An operator turns a knob to raise or lower a slide that carries a tapping stylus. This screw joins knob, slide and a fixed brass nut.

1. The nut is M10 x 1.25 and fixed. The slide hangs on the screw.
2. The slide has two bronze bushes of 6 mm bore and 10 mm length, with their flanges facing each other 62 mm apart.
3. The knob's underside is 47.1 mm above the upper flange's face. Its bore is 6 mm across and 16 mm deep, with set screws 5 mm above the underside. A loose sleeve, 37 mm long, sits round the screw between the upper bush and the knob, with 0.1 mm to spare.
4. The hanging weight is about 20 N. The setting must hold while the stylus taps. Three screws in the slide's side bear on a gib beside the nut. At any height one of them lies behind the nut: it is eased to set the height, and whichever lies there at the new height is tightened to lock the slide.
5. A strong hand gives 1.5 N m.
6. 120 a year, for indoor use.

It is a turned part: a thread between two plain journals. I use 42CrMo4, blackened, because a hard screw in a brass nut leaves the wear to the nut.

The thread is 61.7 mm long, 0.3 mm less than the space between the flanges, so it turns freely. Its upper shoulder carries the slide, and the weight takes up the play. The journals are 5.96 mm across. The lower one is 9 mm long and stays inside its bush. The upper one runs on through its bush and 14 mm into the knob.

M10 x 1.25 climbs at 2.5 degrees. Friction of about 0.2 between steel and brass holds up to 11 degrees, and even half of it would do, so at rest the weight can't turn the screw back. Tapping shakes the thread, though, and friction alone may then let it creep. The gib screw behind the nut must therefore be tight before the stylus taps.

A flat 0.5 mm deep takes one of the knob's set screws. There 1.5 N m gives about 46 MPa, which is low for this steel. Chamfers of 1 mm start the thread at both ends.

The part in OpenSCAD (millimetres):

```openscad
// Height screw. Its thread starts on z = 0; a journal lies at each end.

$fn = 96;

LEAD_IN = 0.5;
SCREW_D = 10;
STEM_D = 6;
STEM_IN = 14;
SET_SCREW_UP = 5;
SLIDE_H = 76;
SLIDE_BAR = 10;
PLAIN_BUSH = [6, 10, 10, 14, 2];  // bore, outside, length, flange, its thickness
END_PLAY = 0.3;  // of the height screw between the bushes' flanges; the slide's weight takes it up
THREAD_L = SLIDE_H - SLIDE_BAR - 2 * PLAIN_BUSH[4] - END_PLAY;
SLEEVE_L = 37;
LOWER_JOURNAL = 9;

// Revolves an outline of radii and heights about z.
module turned(profile) {
    rotate_extrude()
        polygon(profile);
}

STEM_R = (STEM_D - 0.04) / 2;
STEM_FLAT = 0.5;  // the flat takes the knob's set screw
STEM_FLAT_W = 6;

module stem_flat(start) {
    translate([STEM_D / 2 - STEM_FLAT, -STEM_D / 2, start + SET_SCREW_UP - STEM_FLAT_W / 2])
        cube([STEM_D, STEM_D, STEM_FLAT_W]);
}

KNOB_UP = THREAD_L + PLAIN_BUSH[2] + 0.1 + SLEEVE_L;  // from the thread's lower end to the knob's hub

end = KNOB_UP + STEM_IN;
r = SCREW_D / 2;

difference() {
    turned([
        [0, -LOWER_JOURNAL],
        [STEM_R - LEAD_IN, -LOWER_JOURNAL],
        [STEM_R, LEAD_IN - LOWER_JOURNAL],
        [STEM_R, 0],
        [r - 1, 0],
        [r, 1],
        [r, THREAD_L - 1],
        [r - 1, THREAD_L],
        [STEM_R, THREAD_L],
        [STEM_R, end - LEAD_IN],
        [STEM_R - LEAD_IN, end],
        [0, end]
    ]);
    stem_flat(KNOB_UP);
}
```
